Batteries, motor and antenna in a sealed instrument housing, 88 mm bore, need support at their rear ends. Take the support's front face and the housing's axis as datum, with angles from the circuit board's side.

- Motor: 32 mm across, on the axis, reaching 4 mm past the datum.
- Two packs, each of two 26.4 mm cells abreast, reach 3 mm past it. Cell centres: radius 30 mm, at ±80.5 and ±133.5°.
- Antenna core: 8 mm, radius 28 mm at 180°, reaching up to 4 mm in.
- Four M4 screws into posts: radius 37.5 mm, at 52, 162, 198 and 308°.
- Two 3 mm tubes pass through at radius 34.5 mm, ±107°.
- Leads leave at the ±80.5° cells and at radius 39 mm, 180°. Their plugs are already fitted and too big for a lead's hole.
- Board: 48 mm wide, reaching 9 mm past the datum; two M3 screws, 33 mm apart and 4 mm from the datum, on a flat 20 mm from the axis.
- Dry inside; six a year.

Everything here locates in one plane, so a flat plate milled from a slice of 6061 round bar is enough. It is 87 mm across and 8 mm thick. The thickness leaves 2.5 mm on each side of the M3 threads in its edge, where the plate is cut back to a flat for the board.

The packs enter pockets 3 mm deep. Each joins two 26.8 mm seats by a waist of the same width, so the sleeve round both cells fits as well. A 32.4 mm hole steadies the motor's tail, and a blind hole 4 mm deep holds the antenna core. The tubes run through 3.4 mm guide holes.

Leads with plugs on can't be threaded through a hole. Each 5 mm lead hole therefore has a 2.5 mm slot to the rim: the wires are laid in from the side, and a slit grommet can then keep them there.

The model, in CadQuery:

```python
"""Rear plate. Its front face, the datum, lies at z = 305; z points to the rear and +x to the board's side."""

import math
import cadquery as cq

# Thread: d, pitch
M3 = (3, 0.5)
M4 = (4, 0.7)
CLEAR = {M3: 3.4, M4: 4.5}
DRILL_POINT = 140
PLATE_D = 87
PLATE_T = 8
REAR_PLATE_Z = 305
DECK_X, DECK_W, DECK_CORNER = 20, 50, 3.5
POST_R = 37.5
POST_ANGLES = [52, 162, 198, 308]
LINE_ANGLE = 107
LINE_R = 34.5
LINE_GUIDE_D = 3.4
LEAD_HOLE_D = 5
LEAD_SLOT_W = 2.5
MOTOR_D = 32
CELL_D = 26.4
CELL_R = 30
CELL_ANGLE = 26.5
PACK_PLAY = 0.4
PACK_POCKET = 3
PACK_WAY_W, PACK_WAY_R = 16, 40
ANTENNA_X = -28
ANTENNA_LEAD_X = -39
CORE_HOLE_D = 8.2
CORE_GRIP = 4
BOARD_SCREW_Y = 16.5
BOARD_TAP = (M3, 6.5, 7.5)  # thread, depth, drilled
MOTOR_SEAT_D = MOTOR_D + 0.4


def sin(degrees):
    return math.sin(math.radians(degrees))


def cos(degrees):
    return math.cos(math.radians(degrees))


def polar(radius, angle):
    return (radius * cos(angle), radius * sin(angle))


def core_d(thread):
    d, pitch = thread
    return round(d - pitch + 0.001, 1)


def point_l(d, point=DRILL_POINT):
    return d / 2 / math.tan(math.radians(point / 2))


def tapped(tap, place):
    """A tapped hole that runs along -x from the place."""
    thread, depth, drilled = tap
    d, core = thread[0], core_d(thread)
    return (
        cq.Workplane("XY", origin=place)
        .polyline([
            (0, 0),
            (0, d / 2),
            (-depth, d / 2),
            (-depth, core / 2),
            (-drilled, core / 2),
            (-drilled - point_l(core), 0),
        ])
        .close()
        .revolve(360, (0, 0), (1, 0))
    )


CELL_SEAT_D = CELL_D + PACK_PLAY
LEADS = [
    (CELL_R, LINE_ANGLE - CELL_ANGLE),
    (CELL_R, CELL_ANGLE - LINE_ANGLE),
    (-ANTENNA_LEAD_X, 180),
]

front = cq.Workplane("XY", origin=(0, 0, REAR_PLATE_Z))

# What is cut from the plate to make room for the board.
deck_notch = (
    cq.Workplane("XY", origin=(DECK_X + DECK_W / 2, 0, REAR_PLATE_Z))
    .box(DECK_W, DECK_W, PLATE_T, centered=(True, True, False))
    .edges("|Z")
    .fillet(DECK_CORNER)
)
plate = front.circle(PLATE_D / 2).extrude(PLATE_T).cut(deck_notch)

# A seat for each pair of cells, open to the rim.
for angle in (LINE_ANGLE, -LINE_ANGLE):
    for radius, width in ((CELL_R, CELL_SEAT_D), (PACK_WAY_R, PACK_WAY_W)):
        pocket = (
            front.pushPoints([polar(radius * cos(CELL_ANGLE), angle)])
            .slot2D(2 * radius * sin(CELL_ANGLE) + width, width, angle + 90)
            .extrude(PACK_POCKET)
        )
        plate = plate.cut(pocket)

plate = (
    plate
    .cut(front.circle(MOTOR_SEAT_D / 2).extrude(PLATE_T))  # steadies the motor's tail
    .cut(front.pushPoints([polar(POST_R, a) for a in POST_ANGLES]).circle(CLEAR[M4] / 2).extrude(PLATE_T))
    .cut(front.pushPoints([polar(LINE_R, a) for a in (LINE_ANGLE, -LINE_ANGLE)]).circle(LINE_GUIDE_D / 2).extrude(PLATE_T))
    .cut(front.pushPoints([polar(r, a) for r, a in LEADS]).circle(LEAD_HOLE_D / 2).extrude(PLATE_T))
)

# the leads are laid in from the rim with their plugs on, and a slit grommet keeps each in
for radius, angle in LEADS:
    slot = (
        front.pushPoints([polar(PLATE_D / 2, angle)])
        .slot2D(2 * (PLATE_D / 2 - radius) + LEAD_SLOT_W, LEAD_SLOT_W, angle)
        .extrude(PLATE_T)
    )
    plate = plate.cut(slot)

plate = plate.cut(front.pushPoints([(ANTENNA_X, 0)]).circle(CORE_HOLE_D / 2).extrude(CORE_GRIP))

for y in (-BOARD_SCREW_Y, BOARD_SCREW_Y):
    plate = plate.cut(tapped(BOARD_TAP, (DECK_X, y, REAR_PLATE_Z + PLATE_T / 2)))

result = plate
```
